- Closes the top of an underwater pump motor, holds its upper bearing and shaft seals, and leads out about 8 W of heat.
- Datum: the rim of the motor can; heights upward.
- Can mouth: 36.4 bore, 2.5 deep. The winding, 31 across, ends at −2.
- Bearing 8 × 16 × 5 at 4.2 to 9.2. A wave washer above it, 0.8 high when squeezed, preloads it, so the bearing must slide during assembly.
- Two lip seals 8 × 16 × 5, put in last, from above.
- Sealed box lid: 30 bore from 7.5 to 14; water above it, at up to 0.34 bar.
- An impeller turns from 26 upward, drawing water in past this part.
- Shaft 8, 2,800 rpm.
- Chlorinated or salt water. 60,000 a year.

Bearing and seals must share one axis, and the heat has to reach the water, so this is one turned piece of 6061, anodised with only spigot and bearing seat masked, which stay dry. Water reaches the seal seat, so that is anodised too.

Spigot and bearing seat are cut in one chucking. The spigot is 36.45 mm, a light press in the can. The seat is 16.03 mm, so the bearing slides under the washer, which rests on a shoulder at 10. A 32 mm relief clears the winding.

A 40 mm collar, 7.4 mm high, stops on the can's rim and stays just under the lid. Above it a 29.8 mm nose passes through the lid. Its groove, 27 mm across, takes a 27 × 2 O-ring and leaves it 1.5 mm, a squeeze of a quarter.

The 16 mm seal seat is open at the top and ends on a shoulder at 11.5. Beyond the lid the nose tapers to 20 mm at a height of 22. It stands in the pump's inflow, which cools it, and the cone leaves the water room to turn into the impeller.

The model, in FreeCAD:

```python
"""Pump head. Pressed into the can, it holds the upper bearing and the seals. Its nose stands through the lid in the pump's inflow, which cools the motor.

The can's rim is at z = 69, CAN_TOP_Z. RIM_Z is the rim of the sealed box, on which the lid lies.
"""

import FreeCAD as App
import Part
from FreeCAD import Vector

RIM_Z = 79
LID_T = 4
SEAL_D = 16
CAN_TOP_Z = 69
FREE_SEAT_D = 16.03
NOSE_D, NOSE_Z, NOSE_TOP, NOSE_GROOVE = 29.8, 76.4, 91, (27, 78.7, 2.65)  # of the pump head; the groove is for an O-ring 27 x 2
PUMP_SEAL_Z = 80.5


def spun(*points):
    """A section of radii and heights, revolved about z."""
    corners = [Vector(r, 0, z) for r, z in points]
    face = Part.Face(Part.makePolygon(corners + corners[:1]))
    return face.revolve(Vector(0, 0, 0), Vector(0, 0, 1), 360)


HEAD_CHAMFER = 0.5
CAN_MOUTH = (36.4, 2.5)
SPIGOT_D, SPIGOT_Z, PUMP_HEAD_D, WINDING_ROOM = CAN_MOUTH[0] + 0.05, CAN_TOP_Z - 2.3, 40, (32, 68.5)
NOSE_CONE = [(NOSE_D / 2, RIM_Z + LID_T + 0.5), (11, NOSE_TOP - 1), (10, NOSE_TOP)]

(groove_d, groove_z, groove_w), (room_d, room_z), c, r = NOSE_GROOVE, WINDING_ROOM, HEAD_CHAMFER, NOSE_D / 2
outside = [(SPIGOT_D / 2 - c, SPIGOT_Z), (SPIGOT_D / 2, SPIGOT_Z + c), (SPIGOT_D / 2, CAN_TOP_Z), (PUMP_HEAD_D / 2, CAN_TOP_Z), (PUMP_HEAD_D / 2, NOSE_Z), (r, NOSE_Z),
           (r, groove_z), (groove_d / 2, groove_z), (groove_d / 2, groove_z + groove_w), (r, groove_z + groove_w), *NOSE_CONE]
inside = [(SEAL_D / 2 + c, NOSE_TOP), (SEAL_D / 2, NOSE_TOP - c), (SEAL_D / 2, PUMP_SEAL_Z), (6, PUMP_SEAL_Z), (6, RIM_Z), (FREE_SEAT_D / 2, RIM_Z), (FREE_SEAT_D / 2, room_z + c),
          (FREE_SEAT_D / 2 + c, room_z), (room_d / 2, room_z), (room_d / 2, SPIGOT_Z)]
head = spun(*outside, *inside)

result = head
Part.show(result)
```
